Closing the back of a servomotor's shell, this part carries the rear bearing and the encoder. From its front face, where it enters a 108 mm seat 3.5 mm deep, the bearing (47 mm outside, 14 mm wide) lies at 3 to 17 mm; it must slide, pushed forwards by a wave spring 2 mm high. The encoder's support screws on at 22.5 mm, with two M3, 33 mm from the axis. A cover with a soft gasket sits at 39.5 mm on two M4. Four M5 screws clamp the motor at (55.5, 31.5) mm and its quarter turns, with their heads at 24.5 mm. On one side, 63.2 mm from the axis, an electronics box needs four M3 and a 23 × 14 mm opening for leads. Two of these come from the front, from a temperature sensor in the winding. The shell in front is 126 mm across flats with fluted corners. Peak bearing load is 0.76 kN; the motor is hosed down; 2,000 a year.

The part combines a thin shell, a bearing hub, screw bosses and pockets, and die casting in A380 forms them together. The outer walls are 5.5 mm at the web, and draft along the axis thins them to 4.2 mm at the cover; the web is 4.6 mm. Ribs tie the hub to the rim.

The spigot and the 47 mm bearing bore are turned in one chucking, because any offset between them would shift the rotor in its air gap. The bore runs to 19 mm and holds the bearing with its spring behind it, so the shaft can grow as it warms. The hub's wall is about 4.5 mm, ample for 0.76 kN.

Pockets sink the clamping screws below the cover's face, and their seats are milled bare so that toothed washers carry the earth. The side seat is milled level for the box. Ribs inside that wall keep its screw holes blind, so water cannot enter along the threads. A cored hole in the web passes the sensor's leads.

The model, in CadQuery:

```python
"""Rear shield."""

import math
import cadquery as cq

SPIGOT_PLAY = 0.06
CHAMFER = 0.5
M4_THREAD, M4_DRILL = 8, 9.5
FLANGE_D = 160
REAR_X = 238.5
COVER_X = 278
HALF, FLAT, FLUTE_R, EDGE_R = 63, 39, 7.5, 4
TIE, TIE_HEAD_X, TIE_HOLE, TIE_POCKET, TIE_SPOT = (55.5, 31.5), 263, 6, 14, 11
TIE_WASHER = (5.3, 10, 0.6)
DIE_STOCK, DIE_OUT, DIE_IN, DIE_WALL, DIE_WEB, DIE_BLEND = 0.6, 0.75, 1.3, 5.5, 4, 1
REAR_SPIGOT, REAR_SPIGOT_L = 108, 3.5
REAR_BEARING, REAR_BEARING_Z, WAVE_T, REAR_HUB_R, REAR_HUB_TO, REAR_WAY_D = (20, 47, 14), 3, 2, 28, 22.5, 40
ENCODER_EAR = 33
SENSOR_WAY = (41, -19)
COVER_SCREWS = [(TIE[1], TIE[0]), (-TIE[1], -TIE[0])]
COVER_BOSS, COVER_BOSS_L = 7.5, 13  # solid corner of the rear shield round each screw
SEAT_Y = 63.2
M3_THREAD, M3_DRILL = 5.3, 6.1
RIB_DEEP = 8.5
FOOT_RIB_W = 10
BOX_X = 211
BOX_UP = -19
EAR_W = 38
FOOT_SCREWS = [(33, -15.6), (33, 15.6), (63.2, -12.8), (63.2, 12.8)]
BOX_WAY_Z = 45
BOX_WAY = (23, 14, 4)


def pinwheel(point):
    """A point and its three quarter turns."""
    x, y = point
    return [(x, y), (-y, x), (-x, -y), (y, -x)]


TIES = pinwheel(TIE)


def level(z):
    """A workplane at that height."""
    return cq.Workplane("XY", origin=(0, 0, z))


def copies(workplane, points, tool):
    """A solid repeated at points of a workplane."""
    return workplane.pushPoints(points).eachpoint(lambda loc: tool.moved(loc), True)


def turned(points):
    """A round piece, from the (radius, z) points of its half section."""
    return cq.Workplane("XZ").polyline(points).close().revolve(360, (0, 0, 0), (0, 1, 0))


def turned_solid(outline):
    return turned([(0, outline[0][1]), *outline, (0, outline[-1][1])])


def drilled(d, deep, thread=0, thread_deep=0):
    """What a drill leaves below z = 0, with its point, and the thread that a tap cuts in it."""
    point = d / 2 / math.tan(math.radians(59))
    mouth = [(thread / 2, 0), (thread / 2, -thread_deep), (d / 2, -thread_deep)] if thread else [(d / 2, 0)]
    return turned([(0, 0), *mouth, (d / 2, -deep), (0, -deep - point)]).val()


def fluted(z=0, half=HALF, flat=FLAT, flute=FLUTE_R, edge=EDGE_R):
    """The motor's section: a square with a flute along each corner."""
    quarter = [
        (half, flat - edge),
        (half - edge, flat),
        (flat + flute, flat),
        (flat, flat + flute),
        (flat, half - edge),
        (flat - edge, half),
    ]
    outline = level(z).moveTo(half, edge - flat)
    for a, b, c, d, e, f in zip(*[pinwheel(point) for point in quarter]):
        outline = (
            outline.lineTo(*a).tangentArcPoint(b, relative=False)
            .lineTo(*c).tangentArcPoint(d, relative=False)
            .lineTo(*e).tangentArcPoint(f, relative=False)
        )
    return outline.close()


def corners(points, inset, radius):
    """Blocks that fill the lobes' corners at those points, from that far inside each point outward."""
    centres = [(x + math.copysign(12 - inset, x), y + math.copysign(12 - inset, y)) for x, y in points]
    return cq.Workplane("XY").pushPoints(centres).rect(24, 24).extrude(-1).edges("|Z").fillet(radius)


def ribs(ups, width):
    """Ribs inside the +x flat, behind rows of screws."""
    return (
        cq.Workplane("XY")
        .pushPoints([(HALF, up) for up in ups])
        .rect(2 * RIB_DEEP, width)
        .extrude(-1)
        .edges("|Z")
        .fillet(1.5)
    )


def shell_room(wall, *filled):
    """The inside of a die-cast part of the body, less the filled corners and the ribs, as a thin slab."""
    room = fluted(0, HALF - wall, FLAT - wall, FLUTE_R + wall, 3).extrude(-1)
    for blocks in filled:
        room = room.cut(blocks)
    return room


def flared(slab, depth):
    """Rooms that widen with the draft, upward from the top faces of a slab."""
    rooms = []
    for wire in slab.faces(">Z").wires().vals():
        mouth = wire.offset2D(depth * math.tan(math.radians(DIE_IN)), "intersection")[0]
        rooms.append(cq.Solid.makeLoft([wire, mouth.translate(cq.Vector(0, 0, depth))]))
    return cq.Workplane("XY").newObject(rooms)


def die_room(slab, depth):
    """A room above the web of a die-cast part, with draft and a blend at its floor."""
    return flared(slab, depth).translate((0, 0, DIE_WEB)).faces("<Z").edges().fillet(DIE_BLEND)


def spigot(d, face, length):
    """A spigot's outline from its face to its chamfered end."""
    way = math.copysign(CHAMFER, length)
    return [(d / 2, face), (d / 2, face + length - way), (d / 2 - CHAMFER, face + length)]


def turned_face(outline, way):
    """All that lies beyond a turned face and its spigot."""
    far = outline[-1][1] + 10 * way
    return turned([(FLANGE_D, outline[0][1]), *outline, (0, outline[-1][1]), (0, far), (FLANGE_D, far)])


def seat_pad(up, width, length):
    """A pad on the +x flat, which is milled level for the box."""
    return (
        level(-DIE_STOCK)
        .center(SEAT_Y + DIE_STOCK + 0.4 - 3.5 / 2, up)
        .rect(3.5, width)
        .extrude(length + 2 * DIE_STOCK, taper=DIE_OUT)
    )


def on_flat(z, up):
    """A place on the milled seat of a body part, looking out along +x."""
    return cq.Plane(origin=(SEAT_Y, up, z), xDir=(0, 0, 1), normal=(1, 0, 0))


REAR_L = COVER_X - REAR_X
REAR_PILOT = spigot(REAR_SPIGOT - SPIGOT_PLAY, 0, -REAR_SPIGOT_L)
REAR_SEAT_TO = REAR_BEARING_Z + REAR_BEARING[2] + WAVE_T
REAR_BORE = [(REAR_BEARING[1] / 2 + 1, -DIE_STOCK), (REAR_BEARING[1] / 2, 1 - DIE_STOCK), (REAR_BEARING[1] / 2, REAR_SEAT_TO)]
TIE_SEAT = TIE_HEAD_X - TIE_WASHER[2] - REAR_X
POCKET_INSET = TIE_POCKET - (HALF - TIE[0])
ENCODER_SCREWS = [(0, -ENCODER_EAR), (0, ENCODER_EAR)]


def rear_room():
    row = (FOOT_SCREWS[1][1] + FOOT_SCREWS[3][1]) / 2
    return shell_room(
        DIE_WALL,
        corners(TIES, POCKET_INSET + 3.7, 7),
        corners(COVER_SCREWS, COVER_BOSS, COVER_BOSS),
        ribs([BOX_UP - row, BOX_UP + row], FOOT_RIB_W),
    )


def rear_hub():
    """The hub, with bosses for the encoder's torque support."""
    r = 7.5 / 2
    neck = math.sqrt(REAR_HUB_R**2 - r**2)
    return (
        level(DIE_WEB)
        .moveTo(r, neck)
        .lineTo(r, ENCODER_EAR)
        .threePointArc((0, ENCODER_EAR + r), (-r, ENCODER_EAR))
        .lineTo(-r, neck)
        .threePointArc((-REAR_HUB_R, 0), (-r, -neck))
        .lineTo(-r, -ENCODER_EAR)
        .threePointArc((0, -ENCODER_EAR - r), (r, -ENCODER_EAR))
        .lineTo(r, -neck)
        .threePointArc((REAR_HUB_R, 0), (r, neck))
        .close()
        .extrude(REAR_HUB_TO + DIE_STOCK - DIE_WEB, taper=DIE_IN)
    )


def rear_casting():
    """The rear shield as it is cast, parted at its front face."""
    stock, top, seat = DIE_STOCK, REAR_L + DIE_STOCK, REAR_BEARING[1] / 2 - DIE_STOCK
    casting = fluted(-stock).extrude(top + stock, taper=DIE_OUT)
    casting = casting.union(seat_pad(BOX_UP, EAR_W, REAR_L))
    casting = casting.cut(die_room(rear_room(), top))
    casting = casting.cut(flared(corners(TIES, POCKET_INSET, 4), top).translate((0, 0, TIE_SEAT + stock)))
    outside = REAR_SPIGOT / 2 + stock
    casting = casting.union(turned([
        (outside + 0.2, -stock),
        (outside, -stock - REAR_SPIGOT_L),
        (outside - 3.6, -stock - REAR_SPIGOT_L),
        (outside - 3.9, -stock),
    ]))
    casting = casting.union(rear_hub())
    casting = casting.union(  # ribs
        level(DIE_WEB)
        .polarArray((REAR_HUB_R + REAR_SPIGOT / 2) / 2, 45, 360, 4)
        .rect(REAR_SPIGOT / 2 - REAR_HUB_R + 3, 3.5)
        .extrude(10, taper=2)
    )
    casting = casting.cut(turned_solid([
        (seat + 0.2, -stock),
        (seat - 0.3, REAR_SEAT_TO - stock),
        (REAR_WAY_D / 2, REAR_SEAT_TO - stock),
        (REAR_WAY_D / 2 - 0.2, REAR_HUB_TO + stock),
    ]))
    tie_core = cq.Solid.makeCone(TIE_HOLE / 2 + 0.3, TIE_HOLE / 2 - 0.2, TIE_SEAT + 2 * stock)
    casting = casting.cut(copies(level(-stock), TIES, tie_core))
    # the cover's bosses are cored from the front
    boss_core = cq.Solid.makeCone(3.8, 3, REAR_L - COVER_BOSS_L + stock)
    casting = casting.cut(copies(level(-stock), COVER_SCREWS, boss_core))
    screw_core = cq.Solid.makeCone(1.3, 1.55, M4_DRILL + stock)
    casting = casting.cut(copies(level(top - M4_DRILL - stock), COVER_SCREWS, screw_core))
    # way for the temperature sensor's lead
    sensor_core = cq.Solid.makeCone(4.2, 4, DIE_WEB + stock)
    return casting.cut(copies(level(-stock), [SENSOR_WAY], sensor_core))


seat = on_flat(BOX_X - REAR_X, BOX_UP)
box_way = (
    cq.Workplane(seat)
    .center(BOX_WAY_Z, 0)
    .rect(BOX_WAY[0], BOX_WAY[1])
    .extrude(-DIE_WALL - 1.5)
    .edges("|X")
    .fillet(BOX_WAY[2])
)
milled = cq.Workplane("XY").box(FLANGE_D, FLANGE_D, FLANGE_D).translate((SEAT_Y - FLANGE_D / 2, 0, REAR_L - FLANGE_D / 2))

shield = (
    rear_casting()
    .cut(turned_face(REAR_PILOT, -1))
    .cut(turned_solid(REAR_BORE))
    .intersect(milled)
    .cut(level(REAR_HUB_TO).circle(ENCODER_EAR + 6).extrude(2))
    .cut(copies(level(REAR_HUB_TO), ENCODER_SCREWS, drilled(2.5, 9, 3, 7.5)))
    .cut(copies(level(REAR_L), COVER_SCREWS, drilled(3.3, M4_DRILL, 4, M4_THREAD)))
    .cut(level(TIE_SEAT).pushPoints(TIES).circle(TIE_SPOT / 2).extrude(REAR_L))  # bare seats for the toothed washers
    .cut(box_way)
    .cut(copies(cq.Workplane(seat), FOOT_SCREWS, drilled(2.5, M3_DRILL, 3, M3_THREAD)))
)

result = shield
```
